One of two gripper fingers on a desktop robot arm: a linkage pushes this one, and it must turn its partner equally the other way. Take the pivot as zero and x along the shut finger; the partner's pivot is at y = +18, so the two tips meet at y = 9. The finger swings on a 4 mm sleeve with 3.14 mm of axial room, and opens 80°. An M3 pin, fixed in the finger 11 mm from the pivot and 10° away from the partner's side, takes up to 7.6 N, applied 9 mm off the finger's mid-plane. It picks up things 10 to 20 mm wide and up to 15 g, and its tip must lie at least 30 mm ahead of the pivot. Dry use, 300 a year.

Finger and gear are one piece, so nothing can slip between them. A wheel of 12 teeth, module 1.5, has a pitch diameter of 18 mm, which suits the pivot spacing at one to one. Ten teeth are cut, and the shank takes the place of the other two. The pair has 0.3 mm of backlash.

The sheet is 3 mm acrylic, which leaves 0.14 mm of end play. The laser cuts the outline, teeth included; the pin's hole is then drilled out and tapped M3. The pivot hole is 4.2 mm.

The shank is 8 mm wide and bends inward to a tip at 34 mm. The last 9 mm is the pad, set back 1 mm at its heel. The tips therefore meet first, and the pads lie flat on a thing about 8 mm wide. On 20 mm they splay 10 to 14° each.

CAD program (CadQuery, mm):

```python
"""Driven finger."""

from math import acos, cos, degrees, radians, sin, tan
import cadquery as cq

T = 3  # cast acrylic sheet, picked to measure 2.9 to 3.05
TAPPED_D = 3  # M3, drilled out of a cut pilot hole and tapped
SLEEVE_D = 4
PIVOT_D = SLEEVE_D + 0.2
MODULE = 1.5
TEETH = 12
PRESSURE_ANGLE = 20
BACKLASH = 0.3
FINGER_Y = MODULE * TEETH / 2
FINGER_W = 8
FINGER_OFFSET = 1.5  # the shank lies this far outside its pivot
FINGER_L = 34
FINGER_KNEE = 22.5
FINGER_NOTCH = 21
FINGER_PAD = 9
FINGER_HEEL = 1  # the tips meet first, and the pads lie flat on a thing 8 wide
FINGER_TIP = 0.8
ROCKER = 11
ROCKER_ANGLE = 10  # outward from the shut finger


def polar(r, angle):
    return (r * cos(radians(angle)), r * sin(radians(angle)))


ROCKER_PIN = polar(ROCKER, -ROCKER_ANGLE)


def finger_outline(inward):
    """A finger, shut, on its involute wheel; inward is the side of its pad. The two wheels lie half a pitch apart."""
    pitch_r = MODULE * TEETH / 2
    base_r, tip_r, root_r = pitch_r * cos(radians(PRESSURE_ANGLE)), pitch_r + MODULE, pitch_r - 1.25 * MODULE
    roll = lambda r: degrees(tan(acos(base_r / r)) - acos(base_r / r))
    half = lambda r: 90 / TEETH - degrees(BACKLASH / 4 / pitch_r) + roll(pitch_r) - roll(r)
    flank = [polar(r, half(r)) for r in (base_r, (base_r + tip_r) / 2, tip_r)]
    other = [(x, -y) for x, y in flank]
    tooth = (
        cq.Workplane("XY")
        .lineTo(*flank[0])
        .threePointArc(flank[1], flank[2])
        .threePointArc((tip_r, 0), other[2])
        .threePointArc(other[1], other[0])
        .close()
        .extrude(T)
    )
    outer, inner, pad = -FINGER_W / 2 - FINGER_OFFSET, FINGER_W / 2 - FINGER_OFFSET, FINGER_Y
    corners = [(0, outer), (FINGER_KNEE, outer), (FINGER_L, pad - FINGER_TIP), (FINGER_L, pad),
               (FINGER_L - FINGER_PAD, pad - FINGER_HEEL), (FINGER_NOTCH, inner), (0, inner)]
    outline = cq.Workplane("XY").circle(root_r).extrude(T)
    for k in range(1, TEETH - 1):
        outline = outline.union(tooth.rotate((0, 0, 0), (0, 0, 1), 360 / TEETH * (k + 0.25)))
    shank = cq.Workplane("XY").polyline([(x, inward * y) for x, y in corners]).close().extrude(T)
    return outline.union(shank).faces(">Z").workplane(origin=(0, 0, 0)).hole(PIVOT_D)


finger = (
    finger_outline(1)
    .faces(">Z")
    .workplane(origin=(0, 0, 0))
    .pushPoints([ROCKER_PIN])
    .hole(TAPPED_D)
)

result = finger
```
